6,000 a year: a plain bearing for one gear shaft in a servo's gearbox, one at each end of the shaft.

The hardened journal is ground to 1.98 mm and is 2.4 mm long. It ends in a collar 2.8 mm across, with a 0.15 mm fillet in the corner. Each bush is pressed into a 3.5 mm bore in aluminium, at least 2.3 mm deep, with a 0.15 mm chamfer at its mouth. The collar's face stands 0.3 mm from the mouth, and 0.1 mm of that must remain as end play. The aluminium must not be touched by the turning gear.

The worse-loaded end takes 140 N when the servo stalls. The shaft turns at up to 1,140 rpm, in grease, between −15 and 70 °C.

The shaft needs both a radial bearing and a thrust face, so I turn one flanged bush in phosphor bronze, which runs well against hardened steel in grease.

The flange is 0.2 mm thick, which leaves exactly the 0.1 mm of end play. At 4.3 mm across it covers the chamfered mouth of the seat, stops the bush at its depth and keeps the collar off the aluminium.

The body is 2.2 mm long and drawn 0.02 mm larger than its seat. The bore is turned to 2 mm, and the press closes it by about 0.007 mm, so the 1.98 mm journal keeps about 0.013 mm of play, enough to turn freely in grease. About 2 mm of its length carries: 140 / (2 × 2) = 35 MPa at a stall.

Chamfers of 0.15 mm at the bore's ends clear the journal's fillet and lead the shaft in. The same chamfer outside leads the bush into its seat.

The part in CadQuery (millimetres):

```python
"""Outer bush."""

import cadquery as cq

BREAK = 0.15  # chamfer on small edges
SHAFT_D, SHAFT_SEAT = 2, 3.5
BUSH_L, BUSH_PRESS, FLANGE_T, FLANGE_W = 2.2, 0.02, 0.2, 0.4

bush = (
    cq.Workplane("XY")
    .circle((SHAFT_SEAT + BUSH_PRESS) / 2)
    .extrude(-BUSH_L)
    .faces(">Z")
    .workplane()
    .circle(SHAFT_SEAT / 2 + FLANGE_W)
    .extrude(FLANGE_T)
    .faces(">Z")
    .workplane()
    .hole(SHAFT_D)
)
bush = bush.faces("<Z").edges().chamfer(BREAK)
bush = bush.faces(">Z").edges(cq.selectors.RadiusNthSelector(0)).chamfer(BREAK)

result = bush
```
